This piece joins two servos in the shoulder of a small humanoid: the first swings the arm fore and aft, the second lifts it sideways. The same shape must fit left and right. Six are needed a year.

Datum is the middle of the second servo, on its axis, which runs fore and aft. Its horn and idler faces are 49 mm apart. Each offers four M2.5 threads on the inboard half of a 22 mm circle, round a 10 mm hub. The servo's case is 44 mm wide between them, and its short end sweeps a radius of 21 mm. A stop screwed on that end reaches further, and lands on the inner face of the yoke's base about 5° past the 120° that the arm lifts.

The first servo's horn face is centred 40 mm inboard and 4 mm up, and looks outward and 30° upward. It has a like hub, 2 mm proud, and we use four threads on its 22 mm circle.

Either servo can give 4.8 N m, and the arm takes knocks in falls.

Two axes at an awkward angle make this a cranked fork. At six a year it is sintered in PA12 as one piece, symmetrical front to back to suit both shoulders.

The base is 7 mm thick on the tilted horn, which leaves 25.6 mm from its inner face to the roll axis, clear of the 21 mm sweep. The cheeks are 5.5 mm thick and end at the roll axis, where they cover the half of each horn that has the screws.

Nylon would creep under M2.5 heads. Each hole is therefore 4 mm wide over a 4 mm grip, to take a metal sleeve. On the tilted horn, four screws on 22 mm hold 4.8 N m by friction at 4.8/(4 × 0.011 × 0.15) = 730 N each. The nylon round each sleeve then sees 109 N over 4 × 4 mm, or 7 MPa.

The second servo drives through one cheek, whose four screws sit in half the circle. They would slip round a point 8.4 mm off the axis, from which their levers add up to 31 mm instead of 44, so each needs 4.8/(0.031 × 0.15) = 1030 N. An M2.5 of class 8.8 gives about 1500 N. The outer two sleeves press hardest, with 4800 N mm × 10.6 mm/277 mm² = 183 N each, or 11 MPa, against some 45 MPa that PA12 bears.

CAD program (CadQuery, mm):

```python
"""Shoulder yoke."""

import math
import cadquery as cq

SHOULDER_TILT = 30
YOKE_OUT, YOKE_DROP = 40, 4
HEAD_BORE_D, HEAD_SUNK = 5.2, 4  # counterbore for the head of an M2.5 screw
HORN_LIMITER_D = 4  # knurled sleeve without a head, melted in round each screw that holds the yoke to a servo's horn
PLAY = 0.3
HORN_FACE = 24.5
HORN_CIRCLE = 22
HUB_D = 10
YOKE_W, YOKE_BASE, YOKE_GRIP = 60, 7, 4


def ring_of(diameter, angles):
    return [(diameter / 2 * math.cos(math.radians(a)), diameter / 2 * math.sin(math.radians(a))) for a in angles]


def whole(half):
    """A symmetric outline from its half."""
    return half + [(-u, v) for u, v in reversed(half)]


def screw_holes(horn, points):
    """Holes for the limiters from the horn's face outward, with a counterbore above them."""
    sleeves = (
        cq.Workplane(horn).workplane(offset=-0.1)
        .pushPoints(points).circle(HORN_LIMITER_D / 2).extrude(YOKE_GRIP + 0.1)
    )
    heads = (
        cq.Workplane(horn).workplane(offset=YOKE_GRIP)
        .pushPoints(points).circle(HEAD_BORE_D / 2).extrude(HEAD_SUNK)
    )
    return sleeves.union(heads)


tilt = math.radians(SHOULDER_TILT)
root_at = (-YOKE_OUT, 0, YOKE_DROP)
root = cq.Plane(origin=root_at, xDir=(0, 1, 0), normal=(math.cos(tilt), 0, math.sin(tilt)))
plan = cq.Plane(origin=root_at, xDir=(0, 1, 0), normal=(math.sin(tilt), 0, -math.cos(tilt)))
hinge = cq.Plane.named("XZ", origin=(0, -HORN_FACE, 0))

# Side profile, trimmed to the plan outline
part = (
    cq.Workplane("XZ")
    .polyline([(-52, 14), (-44, 18), (-24, 12), (0, 14), (0, -17), (-28, -15), (-40, -10)])
    .close()
    .extrude(YOKE_W / 2, both=True)
    .edges("|Y").fillet(2)
)
outline = (
    cq.Workplane(plan)
    .polyline(whole([(18, 0), (YOKE_W / 2, 11), (YOKE_W / 2, 70)]))
    .close()
    .extrude(50, both=True)
)
part = part.intersect(outline)

# Room for the servo between the arms
gap = (
    cq.Workplane(plan)
    .polyline(whole([(17, YOKE_BASE), (HORN_FACE - 1.5, 10.5), (HORN_FACE - 1.5, 15), (HORN_FACE, 17), (HORN_FACE, 70)]))
    .close()
    .extrude(50, both=True)
)
part = part.cut(gap)

# Hubs of the horns
part = part.cut(cq.Workplane("XZ").circle((HUB_D + PLAY) / 2).extrude(40, both=True))
part = part.cut(cq.Workplane(root).workplane(offset=-1).circle((HUB_D + PLAY) / 2).extrude(3.5))

# Four screws in the pitch horn, four in the half of the roll horn toward the base, and four in the idler
pitch_screws = screw_holes(root, ring_of(HORN_CIRCLE, (22.5, 157.5, 202.5, 337.5)))
roll_screws = screw_holes(hinge, ring_of(HORN_CIRCLE, (112.5, 157.5, 202.5, 247.5)))
part = part.cut(pitch_screws).cut(roll_screws).cut(roll_screws.mirror("XZ"))

result = part
```
